In a three-stage servo gear unit, this is the large gear of the middle stage. It sits overhung on the end of its shaft.

- Mating pinion: 15 teeth, module 1, 20 degrees, left-hand helix of 18.67 degrees, profile shift +0.3, 12 mm wide, 38 mm away. Reduction 3.8.
- Each gear of the pair gives 0.05 mm of tooth thickness for play.
- Shaft: seat 16.02 mm, key 5 x 5 x 16. A spacer 23 mm across bears on the wheel's front, and a circlip follows directly behind it.
- The next gear starts 24 mm behind the wheel's front face, and the shaft's end must stay clear of it.
- Peak torque 35 N m, 524 rpm, reversing, in oil splash.
- Tooth flanks can't be ground; the wheel can be warmed to 160 C for fitting.
- Quantity: 3,000 a year.

A reduction of 3.8 from 15 teeth gives 57. The helix is right-hand, and a profile shift of -0.3 gives back what the pinion takes, so the centre distance stays at 38 mm.

The peak force is 35 N m / 30.1 mm = 1.16 kN. Over 11 mm of width at module 1 that is 105 MPa, or about 420 MPa at the root with a form and notch factor of 4. That calls for carburised 16MnCr5. The pinion is 1 mm wider, so small shifts along the shaft cost no contact.

The 16 mm key is longer than the toothed rim, so a hub 28 mm across carries the bore back to 18 mm in all. That leaves 6 mm for the circlip and the shaft's end. The hub keeps 3.4 mm of metal beyond the keyway's corners.

At 160 C the bore grows by about 0.027 mm, and the wheel slides over its 0.02 mm of interference. The bore is ground after hardening; the flanks stay as hobbed.

The model, in FreeCAD:

```python
"""Second wheel."""

import math
import FreeCAD as App
import Part
from FreeCAD import Vector

LEAD = 0.5  # lead-in chamfer
KEY_WIDTH, KEY_HUB_DEPTH = 5, 2.3
SECOND_CENTRES = 38
MODULE, PINION_TEETH, TEETH = 1, 15, 57
SHIFT, WIDTH, BACKLASH = -0.3, 11, 0.05
SECOND_SEAT_D = 16
SECOND_HUB_D, SECOND_HUB_L = 28, 18

AXIS = Vector(0, 0, 1)


def polar(radius, angle):
    return Vector(radius * math.cos(math.radians(angle)), radius * math.sin(math.radians(angle)), 0)


def rise(length, angle):
    return length * math.tan(math.radians(angle))


# the helix angle makes up the centre distance
helix = math.degrees(math.acos(MODULE * (PINION_TEETH + TEETH) / 2 / SECOND_CENTRES))
pitch_d = MODULE * TEETH / math.cos(math.radians(helix))
tip_d = pitch_d + 2 * MODULE * (1 + SHIFT)
root_d = tip_d - 4.5 * MODULE


def twist(length):
    """Degrees that a helical tooth turns over that length."""
    return math.degrees(2 * rise(length, helix) / pitch_d)


def spline(points):
    curve = Part.BSplineCurve()
    curve.interpolate(points)
    return curve.toShape()


def tooth_section():
    """Involute teeth, 20 degrees, in the transverse plane; one tooth stands on +X."""
    pitch, tip, root = pitch_d / 2, tip_d / 2, root_d / 2
    pressure = math.atan(rise(1, 20) / math.cos(math.radians(helix)))
    base, step = pitch * math.cos(pressure), 360 / TEETH
    at_pitch = (math.pi / 2 + 2 * rise(SHIFT, 20)) / TEETH - BACKLASH / 2 / pitch

    def involute(angle):
        return math.tan(angle) - angle

    def half(r):
        return math.degrees(at_pitch + involute(pressure) - involute(math.acos(min(base / r, 1))))

    flank = [(r, half(r)) for r in (root + (tip - root) * k / 6 for k in range(7))]
    tooth = [
        spline([polar(r, -a) for r, a in flank]),
        Part.Arc(*[polar(tip, k * half(tip)) for k in (-1, 0, 1)]).toShape(),
        spline([polar(r, a) for r, a in reversed(flank)]),
        Part.Arc(*[polar(root, a) for a in (half(root), step / 2, step - half(root))]).toShape(),
    ]
    return Part.Wire([edge.rotated(Vector(0, 0, 0), AXIS, k * step) for k in range(TEETH) for edge in tooth])


def toothed():
    """The toothed rim from z = 0 up, solid to its axis."""
    spine = Part.Wire([Part.makeLine(Vector(0, 0, 0), Vector(0, 0, WIDTH))])
    guide = Part.makeHelix(360 / twist(WIDTH) * WIDTH, WIDTH, 1)
    sweep = Part.BRepOffsetAPI.MakePipeShell(spine)
    sweep.setAuxiliarySpine(guide, True, 0)
    sweep.add(tooth_section())
    sweep.build()
    sweep.makeSolid()
    return sweep.shape()


def keyway(bore_d, length):
    """The broached keyway in a hub, on its +X side."""
    return Part.makeBox(bore_d / 2 + KEY_HUB_DEPTH, KEY_WIDTH, length, Vector(0, -KEY_WIDTH / 2, 0))


bore_d = SECOND_SEAT_D
hub_d = SECOND_HUB_D
length = SECOND_HUB_L

hub = Part.makeCylinder(hub_d / 2, length - WIDTH, Vector(0, 0, WIDTH))
hub = hub.makeChamfer(LEAD, [e for e in hub.Edges if e.CenterOfMass.z > length - LEAD])
wheel = toothed().fuse(hub)

wheel = wheel.cut(Part.makeCylinder(bore_d / 2, length))
wheel = wheel.cut(Part.makeCone(bore_d / 2 + LEAD, bore_d / 2, LEAD))
wheel = wheel.cut(Part.makeCone(bore_d / 2, bore_d / 2 + LEAD, LEAD, Vector(0, 0, length - LEAD)))
wheel = wheel.cut(keyway(bore_d, length))

result = wheel
Part.show(result)
```
